- Connects a small motor to the outer magnet ring of a pump's magnetic coupling.
- Datum: the motor's end face, on its axis. z points to the pump.
- Motor: a hexagon 7.9 mm across flats stands 1.7 mm proud. An M5 stud in its middle ends at z 7.5. The flange nut is 11.8 mm across and 5 mm high.
- Magnet ring: 37 mm outside, 29 mm inside, 10 mm long, from z 16.5 to 26.5.
- Pump: a closed can reaches into the ring. Its tip is at z 9.
- Housing: at least 42.8 mm inside diameter around all this.
- Torque 0.2 N m at most, at 11,000 rpm.
- The ring's magnetic field should close behind it.
- Damp air in a closed housing.
- 60,000 a year.

The magnets need iron behind them and the motor needs a hub. One drawn cup of DC01 deep-drawing steel does both; aluminium would not carry the field.

The cup is 2 mm thick, blanked, drawn in two stages, trimmed and pierced. Its bore is 37.2 mm, which leaves 0.1 mm all round for the glue that holds the ring at the mouth. Outside it is 41.2 mm, so it turns clear of the housing. The 6 mm inside radius at the floor suits the drawing and lies well away from the ring.

An 8.1 mm hexagon hole in the floor fits the motor's hexagon, so torque does not depend on friction. The motor's hexagon is 0.3 mm shorter than the floor is thick. The nut therefore clamps the floor and does not bottom on the hexagon. Its flange spans the hole.

Zinc plating keeps damp air off the steel.

The model, in CadQuery:

```python
"""Magnet cup. Here z points to the motor, whose end face is at z 52."""

import math

import cadquery as cq

CUP_FLOOR = 50
CUP_BORE = 37.2
CUP_R = 6
CUP_Z = 25.5
DRIVE_AF = 8
DRIVE_T = 2

r, top = CUP_BORE / 2, CUP_FLOOR + DRIVE_T
cup = (
    cq.Workplane("XZ")
    .moveTo(r, CUP_Z)
    .lineTo(r + DRIVE_T, CUP_Z)
    .lineTo(r + DRIVE_T, top - CUP_R - DRIVE_T)
    .tangentArcPoint((r - CUP_R, top), relative=False)
    .lineTo(0, top)
    .lineTo(0, CUP_FLOOR)
    .lineTo(r - CUP_R, CUP_FLOOR)
    .tangentArcPoint((r, CUP_FLOOR - CUP_R), relative=False)
    .close()
    .revolve(360, (0, 0, 0), (0, 1, 0))
)
drive = (
    cq.Workplane("XY")
    .workplane(offset=CUP_FLOOR)
    .polygon(6, (DRIVE_AF + 0.1) / math.cos(math.pi / 6))
    .extrude(DRIVE_T)
)

result = cup.cut(drive)
```
